A spinning tool on a rubber mill hangs from a hub that slides onto the 28 mm keyed shaft of a gear motor, and one M10 screw in the shaft's end must draw the hub up against the shaft's shoulder through this piece. The piece lies in a 50 mm recess against the hub's flat floor, through which the shaft's bore passes with a keyway reaching 17.3 mm from the axis; the shaft ends 2 mm short of that floor. The screw is tightened to about 20 kN, and 120 pieces are needed a year.

An ordinary M10 washer would fall into the 28 mm bore, so this has to be a thick disc that spans it. At 44 mm across it bears on the hub's floor all round, reaches well past the keyway, and drops into the 50 mm recess with 3 mm of room all round. Because the shaft stops 2 mm short, the disc clamps the hub and not the shaft.

The thickness follows from bending. The screw head presses at about 8 mm radius and the floor carries from 14 mm, a lever of 6 mm. Across a diameter that gives 10,000 x 0.64 x 6/(33 x 6²/6) = 194 MPa in a 6 mm disc, which C45 steel stands. At 4 mm it would be 436 MPa.

The bore is 11 mm. The disc is turned, drilled and parted off from bar in one chucking, then zinc plated.

The model, in OpenSCAD:

```openscad
// Hub washer.

$fn = 96;
eps = 0.01;

bore = 11;
d = 44;
length = 6;

module plain_ring(bore, d, length) {
    difference() {
        cylinder(d = d, h = length);
        translate([0, 0, -eps])
            cylinder(d = bore, h = length + 2 * eps);
    }
}

plain_ring(bore, d, length);
```
